This ring closes the front of a large, round surgical lamp head. Staff also hold the lamp by it. Heights are behind the window's front face.

- The window is 502 mm across and must be free to grow by 3 mm with heat. The ring holds it through a foam strip on its edge, 6 mm wide and 4 mm thick, to be squeezed by about a quarter.
- Light leaves through the middle 475 mm, which must stay open.
- The lamp's aluminium body has a straight skirt, 503.6 mm outside. Six 2.9 mm tapping screws go into it, 60° apart, at 10.9 mm, over spacers 0.8 mm thick.
- Cooling air enters twelve holes in the skirt at 9.9 mm. They must be hidden but not blocked.
- No sharp edges towards the hands; wiped with disinfectant.
- 400 a year.

A large, thin ring in these numbers suits spinning: one simple former and no press tool. I use 1.2 mm aluminium 3003-H14, spun from a ring, drilled in a jig and painted black.

The section is an L. Its lip reaches in to 476 mm, just outside the light, and covers 13 mm of the window's edge. It lies 2.9 mm in front of the window, so the 4 mm foam is squeezed by 27 %. The inside is 505.6 mm across, which gives the window 3.6 mm to grow.

The wall stands 1 mm off the skirt all round and is 26 mm high, so it hides the air holes while air comes down behind it. The gap's area, about 1,580 mm², is about 1.7 times that of the twelve 10 mm holes. The narrowest place is at the holes themselves, though: air enters each one across its edge, through π × 10 × 1 = 31 mm². That makes about 380 mm² for all twelve, 40 % of their own area, so the ring throttles the air without blocking it. The lamp's temperatures must be measured with the ring on; if they are too high, the skirt needs more holes, and thirty would pass the full 940 mm².

The corner has a 3 mm inside radius, two and a half times the sheet, which spins without thinning much and is kind to hands. Left square, the sheet's two cut edges, at the back of the wall and inside the lip, would not be: fingers meet both, and the ring would miss the brief. So all four of their corners are rounded to a 0.5 mm radius before painting, which leaves 0.2 mm of flat between each pair. Six 3.2 mm holes take the screws.

CAD program (CadQuery, mm):

```python
"""Rim. z = 0 is its front face, 4.1 mm in front of the window's front face; z runs back into the lamp."""

from math import cos, radians, sin
import cadquery as cq

SHEET = 1.2
RIM_R, LIP_R, RIM_H, RIM_SCREW_Z, RIM_SCREWS = 254, 238, 26, 15, 6
BEND_R = 3
EDGE_R = 0.5  # on both corners of each cut edge, for the hands
HOLE_D, HOLE_DEPTH = 3.2, 4


def polar(r, angle, z=0):
    return (r * cos(radians(angle)), r * sin(radians(angle)), z)


RIM_ANGLES = [90 + k * 360 / RIM_SCREWS for k in range(RIM_SCREWS)]


def drill(body, angles):
    for a in angles:
        plane = cq.Plane(origin=polar(RIM_R + 2, a, RIM_SCREW_Z), normal=polar(-1, a))
        body = body.cut(cq.Workplane(plane).circle(HOLE_D / 2).extrude(HOLE_DEPTH + 2))
    return body


half = (
    cq.Workplane("XZ")
    .moveTo(LIP_R + EDGE_R, 0)
    .lineTo(RIM_R - SHEET - BEND_R, 0)
    .tangentArcPoint((RIM_R, SHEET + BEND_R), relative=False)
    .lineTo(RIM_R, RIM_H - EDGE_R)
    .tangentArcPoint((RIM_R - EDGE_R, RIM_H), relative=False)
    .lineTo(RIM_R - SHEET + EDGE_R, RIM_H)
    .tangentArcPoint((RIM_R - SHEET, RIM_H - EDGE_R), relative=False)
    .lineTo(RIM_R - SHEET, SHEET + BEND_R)
    .tangentArcPoint((RIM_R - SHEET - BEND_R, SHEET), relative=False)
    .lineTo(LIP_R + EDGE_R, SHEET)
    .tangentArcPoint((LIP_R, SHEET - EDGE_R), relative=False)
    .lineTo(LIP_R, EDGE_R)
    .tangentArcPoint((LIP_R + EDGE_R, 0), relative=False)
    .close()
)

piece = half.revolve(360, (0, 0, 0), (0, 1, 0))

result = drill(piece, RIM_ANGLES)
```
